The body tube of an electric cylinder guides a piston and joins the two end parts. Datum: the cylinder's axis and the tube's lower end.

- End parts: 292 mm apart, 80 mm square, with 63.4 mm spigots 9 mm long below and 12.5 mm above. Each has four M6 screws on a 66 mm square, 20 mm into the tube, and an O-ring 71 × 2 against the end face.
- Piston: guide tape 62.8 mm in diameter; a key 12 mm wide reaches 34 mm from the axis and bears 7.2 N·m from the motor, and 50 N·m while the rod's end fitting is tightened.
- Three drop-in switches for 4 mm C-slots, at heights set on assembly.
- A grease nozzle must reach the screw inside, 60 mm up, on the side away from the key.
- Load: 20 kN pull from end to end in a rare crash.
- Indoors, on show. 360 a year.

The section is constant along the whole length, so I extrude it: 360 pieces need 105 m of profile a year. 6063 takes fine detail and anodises well.

The profile is 80 mm square with a bore honed to 63 mm, which leaves 0.1 mm round the guide tape. It includes the keyway, four ports ready for M6 threads, and two switch slots on every face, so a switch can sit on whichever side is free.

The keyway is 12.4 mm wide and stops 34.8 mm from the axis. Its corners then stay inside the O-ring, whose cord starts at 35.5 mm.

Each length is sawn, faced, tapped 24 mm deep, and bored to 63.5 mm for 13 mm at both ends for the spigots. An M6 hole through the 8.5 mm wall is the grease port.

Roughly 2,900 mm² of metal carries the 20 kN at 7 MPa.

The model, in OpenSCAD:

```openscad
// Barrel.

$fn = 192;
eps = 0.01;

TIE_D = 6;
PITCH = 1;
LEAD_IN = 0.5;
BARREL_W = 80;
BARREL_R = 7;
BARREL_L = 292;
BORE = 63;
BARREL_SEAT = [63.5, 13];  // bored at both ends for the spigots
TIE_PITCH = 66;
TIE_TAP = 24;
KEYWAY_W = 12.4;
KEYWAY_TO = 34.8;
FLUTE_AT = 30;  // a fine flute on each side of each corner
FLUTE_R = 0.8;
SLOT_AT = 24;  // 4 mm C-slots for drop-in cylinder switches
SLOT_D = 4.2;
SLOT_MOUTH = 3.2;
SLOT_DEPTH = 2.8;
GREASE_PORT_D = 6;
GREASE_PORT_Z = 60;  // with the rod out, a needle nozzle reaches the ball screw here

module four(across_x, across_y) {
    for (i = [-1, 1], j = [-1, 1])
        translate([i * across_x / 2, j * across_y / 2])
            children();
}

// Places a cutter that goes down from z = 0 into each end of the barrel.
module at_both_ends() {
    mirror([0, 0, 1]) children();
    translate([0, 0, BARREL_L]) children();
}

module seat_bore(diameter, depth, lead_in = LEAD_IN) {
    translate([0, 0, -depth])
        cylinder(d = diameter, h = depth + eps);
    translate([0, 0, -lead_in])
        cylinder(r1 = diameter / 2, r2 = diameter / 2 + lead_in + eps, h = lead_in + eps);
}

module switch_slot() {
    circle(d = SLOT_D);
    translate([0, -SLOT_MOUTH / 2])
        square([2 * SLOT_DEPTH, SLOT_MOUTH]);
}

// The extrusion: bore with a keyway, four screw ports, eight switch slots and eight flutes. Its bore is honed to size.
module barrel_section(bore = BORE) {
    difference() {
        offset(r = BARREL_R)
            square(BARREL_W - 2 * BARREL_R, center = true);
        circle(d = bore);
        translate([0, -KEYWAY_W / 2])
            square([KEYWAY_TO, KEYWAY_W]);
        four(TIE_PITCH, TIE_PITCH)
            circle(d = TIE_D - PITCH);
        for (k = [0:3], side = [1, -1])
            rotate(90 * k) {
                translate([BARREL_W / 2 - SLOT_DEPTH, side * SLOT_AT])
                    switch_slot();
                translate([BARREL_W / 2, side * FLUTE_AT])
                    circle(r = FLUTE_R);
            }
    }
}

module barrel() {
    difference() {
        linear_extrude(height = BARREL_L)
            barrel_section();
        at_both_ends() {
            four(TIE_PITCH, TIE_PITCH)
                translate([0, 0, -TIE_TAP])
                    cylinder(d = TIE_D, h = TIE_TAP + eps);
            seat_bore(BARREL_SEAT[0], BARREL_SEAT[1], 2 * LEAD_IN);
        }
        translate([-BARREL_W / 2 - eps, 0, GREASE_PORT_Z])
            rotate([0, 90, 0])
                cylinder(d = GREASE_PORT_D, h = BARREL_W / 2);
    }
}

barrel();
```
